- Centre piece of a robot's ankle: it joins the shin's fork to the foot's fork, so that the foot can pitch ±40 degrees and roll ±20 degrees.
- Datum: the point where both axes cross, square to each other in one plane.
- On each axis, two fixed 12 mm journals point inwards and end 9.2 mm from the datum. They run in HK1210 needle bearings (16 mm outside, 10 mm long).
- The forks' inner faces are 40.2 mm apart on both axes. A 0.95 mm thrust washer, 20 mm across, goes on each side, with about 0.3 mm of end play.
- Room along the leg: 33 mm up, 39 mm down.
- Force: two rods with up to 5.2 kN together, at the ends of both ranges, and the 690 N of body weight, so 2.9 kN a bearing.
- Dry rooms; 200 a year.

Washers and end play leave 38 mm between the forks, so the cross is a 38 × 38 mm block. That also suits the bearings: sunk 0.2 mm, they end 8.8 mm from the middle, just clear of the other axis's bore, which has a radius of 8 mm.

It is milled from 7075, with two crossing bores of 15.98 mm. Each is reamed in one pass, so its two bearings are in line. The press fit is slightly tight because a drawn cup takes its shape from the seat.

The height of 30 mm leaves 7 mm of metal above and below each bore. A bearing presses on its seat with 2,900 / (16 × 10) = 18 MPa, so strength is no issue. The block's corners swing at 24 mm radius, inside the 33 mm of room.

CAD program (CadQuery, mm):

```python
"""Ankle cross."""

import cadquery as cq

PRESS = 0.02  # a bore is so much smaller than the bearing that is pressed into it
LEAD = 0.5  # lead-in chamfer

CROSS = 38
ANKLE_NEEDLES = (12, 16, 10)
ANKLE_SEAT = ANKLE_NEEDLES[1] - PRESS

cross = (
    cq.Workplane("XY")
    .box(CROSS, CROSS, 30)
    .edges("|Z")
    .fillet(5)
    .cut(cq.Workplane("ZY").circle(ANKLE_SEAT / 2).extrude(CROSS / 2, both=True))
    .cut(cq.Workplane("ZX").circle(ANKLE_SEAT / 2).extrude(CROSS / 2, both=True))
    .faces("<X or >X or <Y or >Y")
    .edges("%CIRCLE")
    .chamfer(LEAD)
)

result = cross
```
